We need the magnet body of a spring-applied brake. When its coil is live, it pulls a steel armature, Ø50 mm, across 0.12 mm against 161 N of springs. Datum: the pole face; depths go away from the armature. Angles run anticlockwise, seen from behind.

The coil on its bobbin is 25.2 mm inside, 38.8 mm outside and 14.8 mm long, and its two 1.6 mm wires leave at the rim, at 90°. A 12 mm shaft turns in the middle. Everything else sits on a 44.5 mm circle:

- six springs, 3.6 mm thick, at 0°, 60° and so on, which are 15 mm long when the armature is pulled in;
- three M2.5 screws at 30, 150 and 270°, entering 4.8 mm from the pole face;
- three M3 screws at 75, 195 and 315°, entering 4.5 mm from behind.

The back is bolted to a flat wall inside a 50.15 mm register. Total depth: 20 mm at most. Yearly need: 30,000.

Flux must cross the body easily and vanish when the coil is switched off, so I use pure soft magnetic iron powder, pressed, sintered and annealed. The press forms the ring pocket for the coil; spring pockets and threads are drilled, and both faces are ground.

The 13 mm bore and the 25 mm pocket wall leave an inner pole of 358 mm². Holding 161 N takes about 0.86 T there. The floor behind the coil is 4.5 mm thick. At the inner pole's edge the flux therefore finds π × 25 × 4.5 = 353 mm², almost the same area, and no iron is wasted. That gives a body of 50 × 19.5 mm.

The outer ring, 5.5 mm wide, carries the springs in 3.9 mm pockets, 15 mm deep, with 0.8 mm of iron on either side. Threads are 7 mm deep from each face and lie between the pockets. A 4.4 mm slot at 90° lets both wires out side by side.

The model, in CadQuery:

```python
"""Brake body."""

import math
import cadquery as cq

M3 = 3
M25 = 2.5
LEAD_NOTCH_W = 4.4
BRAKE_D, BRAKE_BORE, BRAKE_BODY_L = 50, 13, 19.5
COIL_POCKET_ID, COIL_POCKET_OD, COIL_POCKET_DEEP = 25, 39, 15
BRAKE_CIRCLE = 44.5
BRAKE_SPACER_ANGLES = (30, 150, 270)
BRAKE_MOUNT_ANGLES = (75, 195, 315)
BRAKE_SPRING_ANGLES = (0, 60, 120, 180, 240, 300)
BRAKE_TAP_DEEP = 7
SPRING_POCKET_D, SPRING_POCKET_DEEP = 3.9, 15


def polar(radius, angle):
    return radius * math.cos(math.radians(angle)), radius * math.sin(math.radians(angle))


def ring_of(diameter, angles):
    return [polar(diameter / 2, angle) for angle in angles]


def coil_pocket():
    notch = cq.Workplane("XY").box(LEAD_NOTCH_W, BRAKE_D, COIL_POCKET_DEEP, centered=(True, False, False))
    core = cq.Workplane("XY").circle(COIL_POCKET_ID / 2).extrude(COIL_POCKET_DEEP)
    return cq.Workplane("XY").circle(COIL_POCKET_OD / 2).extrude(COIL_POCKET_DEEP).union(notch).cut(core)


body = (
    cq.Workplane("XY")
    .circle(BRAKE_D / 2)
    .circle(BRAKE_BORE / 2)
    .extrude(BRAKE_BODY_L)
    .cut(coil_pocket())
)

body = (
    body.copyWorkplane(cq.Workplane("XY"))
    .pushPoints(ring_of(BRAKE_CIRCLE, BRAKE_SPRING_ANGLES))
    .circle(SPRING_POCKET_D / 2)
    .cutBlind(SPRING_POCKET_DEEP)
)

body = (
    body.copyWorkplane(cq.Workplane("XY"))
    .pushPoints(ring_of(BRAKE_CIRCLE, BRAKE_SPACER_ANGLES))
    .circle(M25 / 2)
    .cutBlind(BRAKE_TAP_DEEP)
)

body = (
    body.copyWorkplane(cq.Workplane("XY", origin=(0, 0, BRAKE_BODY_L)))
    .pushPoints(ring_of(BRAKE_CIRCLE, BRAKE_MOUNT_ANGLES))
    .hole(M3, BRAKE_TAP_DEEP)
)

result = body
```
